Between the flight board of a 30 g drone and the plastic cradle under its camera there is a gap of 1.7 mm once the cover is screwed down. Moulding and assembly may shift that by 0.3 mm either way. Something has to fill it and keep the cradle pressed up against its stops, without rattle and without a hard load on the board.

The cradle's underside is flat ABS, 15.1 mm wide and 6 mm front to back. The board below is bare and flat there. When the owner lifts the cover, this piece must come away with the cradle and leave the board clean. It lives indoors and dry. We need 100,000 a year at next to no cost.

A soft filler that always pushes suits a gap that varies, so I use foam tape rather than a moulded spring. At 2.5 mm free thickness it is squeezed to 1.7 mm, about a third. If the gap opens to 2.0 mm there is still 0.5 mm of squeeze, and at 1.4 mm the foam still has room to give.

The tape has adhesive on one side only. That side goes on the cradle, so the pad lifts off with it and the board stays clean.

It is 12 x 6 mm: the full depth of the cradle, and 1.5 mm short of each end, so it needn't be placed exactly. The corners are rounded to 1 mm because square ones peel first. A steel-rule die cuts it from strip in one stroke.

CAD program (FreeCAD, mm):

```python
"""Camera pad."""

import FreeCAD as App
import Part
from FreeCAD import Vector

PAD_W = 12
PAD_L = 6
PAD_R = 1
PAD_T = 2.5

pad = Part.makeBox(PAD_W, PAD_L, PAD_T, Vector(-PAD_W / 2, -PAD_L / 2, 0))
corners = [
    e for e in pad.Edges
    if abs(e.CenterOfMass.z - PAD_T / 2) < 1e-6 and abs(e.Length - PAD_T) < 1e-6
]
pad = pad.makeFillet(PAD_R, corners)

result = pad
Part.show(result)
```
